Please design the front left road wheel of a 1/18 scale crawler. The datum is the tyre's middle plane, with positive outward.

The wheel sits on a 7 mm hex whose end face is at +3.5 mm. A 3 mm axle with an M2.5 thread runs on to +9 mm, and the owner tightens a 5 mm lock nut with an ordinary socket. The tyre's beads are 33.5 mm inside and are glued on, with their outer faces at ±9.2 mm. The tyre holds foam and has to breathe. A gearbox fills the inside up to −2.2 mm, out to 14.2 mm from the axle. Styling wants the look of a bolted bead-clamp wheel, its pattern leaning clockwise seen from outside. Loads are 1.0 Nm of torque and 40 N on landing. 3,000 a year.

Landings on rock suit a tough plastic, so the wheel is moulded in unfilled PA6. The gearbox takes the inner half, so the spokes stand outboard, from +6 to +8.4 mm, and inboard of them the rim's bore stays at 15.4 mm radius or more, over a millimetre clear. The bead seat is 33.4 mm across between 35.6 mm flanges, and a 1.5 mm hole through it lets the tyre breathe.

The hub has a hex socket 3.2 mm deep, 0.15 mm over size at its mouth and drafted. A 2 mm web is clamped between hex and nut, and the nut lies in an 8.5 mm well wide enough for the socket.

For the look there are five spokes, 6.5 mm wide. Each has one edge on a radius and its width on the clockwise side, with a window through it. Twenty dummy bolt heads with shallow pockets between them ring the outer flange.

The part in CadQuery (millimetres):

```python
"""Mirrored wheel. The front left wheel: make_wheel leans the spokes anticlockwise seen from outside, and the mirror makes that clockwise."""

import math
import cadquery as cq

WHEEL_Y = 63  # the tyre's middle plane, z = 0 of the part; this and the next two are measured from the truck's middle
HEX_END = 66.5
WEB_END = 68.5
HEX_AF = 7  # 7 mm wheel hex, the standard of this scale
FLANGE_R, BEAD_R, RIM_R, BEAD_Z, RIM_IN, RIM_OUT = 17.8, 16.7, 14.9, 9.2, -10.2, 10.6
SPOKES, SPOKE_W, SPOKE_LOW, SPOKE_HIGH, HUB_R, DUMMY_BOLTS = 5, 6.5, 6, 8.4, 5.4, 20
HUB_FACE, NUT_WELL = 9.4, 8.5  # the well takes a 5 mm socket to ISO 2725
VENT_D = 1.5


def prism(corners, z, height):
    """Extrudes an outline upward from z."""
    return cq.Workplane("XY", origin=(0, 0, z)).polyline(corners).close().extrude(height)


def turned(profile):
    """Revolves corners (r, z) about the z axis."""
    return cq.Workplane("XZ").polyline(profile).close().revolve(360, (0, 0), (0, 1))


def around(body, count):
    """Copies of a body, spread evenly about the z axis."""
    return cq.Workplane("XY").polarArray(0, 0, 360, count).eachpoint(lambda loc: body.val().moved(loc))


def cored(d, z0, z1):
    """The core of a deep moulded hole that has its size at z1 and widens toward z0, above it."""
    depth = z0 - z1
    wide = d / 2 + depth * math.tan(math.radians(0.6))
    return cq.Workplane(obj=cq.Solid.makeCone(d / 2, wide, depth, cq.Vector(0, 0, z1)))


def make_wheel():
    seat, web, socket = HEX_END - WHEEL_Y, WEB_END - WHEEL_Y, 0.3
    thickness = SPOKE_HIGH - SPOKE_LOW
    spoke_plane = cq.Workplane("XY", origin=(0, 0, SPOKE_LOW))

    # five spokes, each with one radial edge
    spoke = spoke_plane.box(RIM_R + 0.2, SPOKE_W, thickness, centered=False)
    wheel = (
        spoke_plane.circle(6.6).extrude(thickness)
        .union(around(spoke, SPOKES))
        .intersect(spoke_plane.circle(RIM_R + 0.5).extrude(thickness))
    )
    recess = prism([(5.9, 1.1), (14, 1.1), (13, 5.4), (4.6, 5.4)], SPOKE_HIGH - 0.5, 1).edges("|Z").fillet(0.6)
    window = prism([(6.6, 2.1), (10.6, 2.1), (10, 4.4), (6, 4.4)], SPOKE_LOW, 3).edges("|Z").fillet(0.7)
    wheel = wheel.cut(around(recess, SPOKES)).cut(around(window, SPOKES))

    rim = turned([
        (15.65, RIM_IN), (FLANGE_R, RIM_IN), (FLANGE_R, -BEAD_Z), (BEAD_R, -BEAD_Z),
        (BEAD_R, BEAD_Z), (FLANGE_R, BEAD_Z), (FLANGE_R, RIM_OUT),
        (RIM_R + 0.3, RIM_OUT), (RIM_R, RIM_OUT - 0.6), (RIM_R - 0.1, SPOKE_LOW), (15.4, SPOKE_LOW),
    ])
    rim = rim.faces("<Z").edges(cq.selectors.RadiusNthSelector(-1)).fillet(0.3)
    rim = rim.faces(">Z").edges(cq.selectors.RadiusNthSelector(-1)).fillet(0.4)
    hub = turned([(0, socket), (HUB_R, socket), (HUB_R + 0.1, SPOKE_LOW + 0.5), (HUB_R, HUB_FACE), (0, HUB_FACE)])
    hub = hub.faces(">Z").edges().fillet(0.5)
    wheel = wheel.union(rim).union(hub)

    wheel = wheel.cut(cored(NUT_WELL, HUB_FACE, web))
    wheel = wheel.cut(
        cq.Workplane("XY", origin=(0, 0, socket))
        .polygon(6, 2 * (HEX_AF + 0.15) / math.sqrt(3))
        .extrude(seat - socket, taper=0.6)
    )
    wheel = wheel.cut(cq.Workplane("XY", origin=(0, 0, seat)).circle(3.1 / 2).extrude(web - seat))
    # lets the tyre breathe
    wheel = wheel.cut(
        cq.Workplane("YZ", origin=(RIM_R - 1, 0, 0)).circle(VENT_D / 2).extrude(BEAD_R + 1 - (RIM_R - 1))
    )

    # the beadlock look: pockets between dummy bolts
    pocket = prism([(15.7, -1.3), (17, -0.9), (17, 0.9), (15.7, 1.3)], RIM_OUT - 0.4, 1)
    pocket = pocket.rotate((0, 0, 0), (0, 0, 1), 180 / DUMMY_BOLTS)
    bolts = (
        cq.Workplane("XY", origin=(0, 0, RIM_OUT - 0.4))
        .polarArray(16.4, 0, 360, DUMMY_BOLTS)
        .circle(0.5)
        .extrude(0.8)
    )
    return wheel.cut(around(pocket, DUMMY_BOLTS)).union(bolts)


result = make_wheel().mirror("XZ")
```
